A robot's forearm rolls about its own axis and must be stopped at ±182°. This part passes the push of a pin in the forearm's hub, through soft buffers, to two fixed posts. Heights are from the reducer's flange.

- Reducer body: radius 32 mm, up to 12 mm height.
- Screw heads on the flange at 37 mm radius, 3 mm high.
- Posts: at 37 mm radius, at 0° and 180°, 6 mm across up to 6 mm height and 5.5 mm across from there to 9 mm.
- Pin: 5 mm diameter at 46.5 mm radius, reaching down to 6 mm height, at 90° when the joint is at zero.
- Turning hub: face at 13 mm height, bore radius 51 mm.
- Buffers: curved, 48° long, 7 mm wide, 6 mm high, mean radius 36 mm.
- Stop torque: about 37 N m, estimated.
- Yearly need: 200.

More than half a turn each way is impossible with a fixed tab. A 10 mm tab and the 5 mm pin already take asin(7.5/46.5) = 9.3° from each side. The ring therefore floats on the reducer body with 0.15 mm of radial play, and turns 11.3° before its buffers reach the posts: 180 − 9.3 + 11.3 = 182°.

The tab sits opposite the pin's zero position. It reaches 49 mm radius, covering the pin's full width, and its corners clear the hub by 1.7 mm. Two pockets, each spanning ±64° about a post, hold one buffer at each end. They are 6.5 mm deep and reach 40.4 mm radius, so the buffers can swell outward.

A 2.5 mm web and a 2.6 mm outer wall remain. The 9 mm thickness fits between screw heads and hub with 1 mm of play in all, so no fastener is needed. The ring is milled from 6061 plate, with 2.7 mm inside corners for a 5 mm cutter, and anodised.

The part in build123d (millimetres):

```python
"""Roll stop ring. z = 0 is its underside, 3.5 mm above the reducer's flange when midway in its play; the pockets open toward the flange."""

import math
from collections import namedtuple
from build123d import *

CUT = Mode.SUBTRACT


def polar(radius, angle):
    return radius * math.cos(math.radians(angle)), radius * math.sin(math.radians(angle))


TRAVEL = {"waist": 175, "shoulder": 90, "elbow": 110, "roll": 180, "pitch": 115, "tool": 200}  # each way
OVERRUN = 2  # from the end of an axis's travel to its stop
Gear = namedtuple("Gear", "size body back front flange flange_z bolt_r bolt bolts out out_z out_t out_r out_bolt out_bolts shaft bore tail hub hub_r")
ROLL_GEAR = Gear(17, 64, -28.5, 19, 84, (0, 7), 37, 3, 12, 54, 22, 18, 20, 3, 12, 24, 19, -35.5, 32, 12.75)
DOWEL_D = 5
Bow = namedtuple("Bow", "r width height angle")  # a piece of a ring; r is its middle radius
RING_CORNER = 2.7
ROLL_RING_R = 43
ROLL_RING_T = 9
ROLL_TAB = 10
ROLL_PIN_R = 46.5
ROLL_STOP_SLEEVE = 6
ROLL_FLOAT = TRAVEL["roll"] + OVERRUN - 180 + math.degrees(math.asin((ROLL_TAB + DOWEL_D) / 2 / ROLL_PIN_R))
ROLL_BUFFER, ROLL_POCKET_R, ROLL_POCKET_DEPTH = Bow(36, 7, 6, 48), 40.4, 6.5
ROLL_BUFFER_START = ROLL_FLOAT + math.degrees(math.asin(ROLL_STOP_SLEEVE / 2 / ROLL_GEAR.bolt_r))


def outline(points, radius=0, plane=Plane.XY):
    """A polygon with rounded corners that looks along its plane's normal."""
    turn = sum(a[0] * b[1] - b[0] * a[1] for a, b in zip(points, [*points[1:], points[0]]))
    with BuildSketch(plane) as sketch:
        Polygon(*(points if turn > 0 else points[::-1]), align=None)
        if radius:
            fillet(sketch.vertices(), radius)
    return sketch.sketch


def wedge(half, wider=0, reach=200):
    """A wedge along x whose flanks stand at +-half degrees, each moved outward by wider."""
    apex, (x, y) = -wider / math.sin(math.radians(half)), polar(reach, half)
    return outline([(apex, 0), (apex + x, -y), (apex + reach, 0), (apex + x, y)])


def ring_pocket(radius, half):
    """A pocket in a stop ring, along x."""
    with BuildSketch() as pocket:
        Circle(radius)
        add(wedge(half), mode=Mode.INTERSECT)
        fillet([v for v in pocket.vertices() if abs(v.Y) > 1], RING_CORNER)
    return pocket.sketch


with BuildPart() as stop:
    with BuildSketch() as plan:
        Circle(ROLL_RING_R)
        Rectangle(ROLL_TAB, ROLL_PIN_R + DOWEL_D / 2, align=(Align.CENTER, Align.MAX))
        fillet([v for v in plan.vertices() if -ROLL_RING_R < v.Y < -1], RING_CORNER)
        Circle(ROLL_GEAR.body / 2 + 0.15, mode=CUT)
    extrude(amount=ROLL_RING_T)
    with BuildSketch():
        with PolarLocations(0, 2):
            add(ring_pocket(ROLL_POCKET_R, ROLL_BUFFER_START + ROLL_BUFFER.angle))
    extrude(amount=ROLL_POCKET_DEPTH, mode=CUT)

result = stop.part
```
